Two of these close the sides of a robot's frame and help its guide rods against fore-and-aft shocks of up to 900 N.

- Datum: the underside of the frame's foot. The foot is 38 mm high; the top bar spans 545 to 575 mm.
- Both bars are 36 mm wide at their ends, with 3 mm corner radii, and end in flat faces. At one end the foot's front side bulges, from 12 mm behind the end face; 14.6 mm behind it, the bulge stands out by 0.5 mm.
- Each end face has two M6 threads on its centreline: at 10 and 28 mm in the foot, at 553 and 566 mm in the top.
- A carriage travels between the bars. It comes within 17 mm of the plane of the end faces.
- The sides are in plain view, and hands touch them during setting.
- Oil mist, indoors. 600 pieces a year.

A flat strip would join the bars but bend easily. Folding it into a channel puts metal far from the middle: a 40 × 1.5 mm web alone has 8,000 mm⁴ fore and aft, and the two legs raise that to about 21,000 mm⁴.

The channel is 40 mm wide outside and 37 mm inside, so the 36 mm bars enter with 0.5 mm each side. Its 1.5 mm inner bend radius clears their 3 mm corners. The legs are 14 mm over all and reach 12.5 mm past the end faces, which leaves 4.5 mm to the carriage and 2 mm to the foot's bulge.

DC01 sheet folds tightly and costs little. It is laser-cut with four 6.6 mm holes, brushed so that no sharp edge meets a hand, and folded twice. Powder coating keeps off rust. The length is 575 mm, flush with foot and top.

CAD program (FreeCAD, mm):

```python
"""Upright."""

import FreeCAD as App
import Part
from FreeCAD import Vector

FRAME_H = 575
UPRIGHT_W, UPRIGHT_LEG, UPRIGHT_T = 40, 14, 1.5
TOP_H = 30
FOOT_SCREWS, TOP_SCREWS = (10, 28), (8, 21)
CLEAR = {3: 3.4, 4: 4.5, 5: 5.5, 6: 6.6, 8: 9, 10: 11}
X = Vector(1, 0, 0)


def block(x, y, r):
    """A full-height block from the leg ends to x, its two upright edges at x rounded."""
    box = Part.makeBox(UPRIGHT_LEG + x, 2 * y, FRAME_H, Vector(-UPRIGHT_LEG, -y, 0))
    edges = [
        e for e in box.Edges
        if abs(e.CenterOfMass.x - x) < 1e-4 and abs(abs(e.CenterOfMass.y) - y) < 1e-4
    ]
    return box.makeFillet(r, edges)


UPRIGHT_SCREWS = [*FOOT_SCREWS, *(FRAME_H - TOP_H + z for z in TOP_SCREWS)]

y = UPRIGHT_W / 2
upright = block(0, y, 2 * UPRIGHT_T).cut(block(-UPRIGHT_T, y - UPRIGHT_T, UPRIGHT_T))
for z in UPRIGHT_SCREWS:
    upright = upright.cut(Part.makeCylinder(CLEAR[6] / 2, UPRIGHT_T, Vector(0, 0, z), -X))

result = upright
Part.show(result)
```
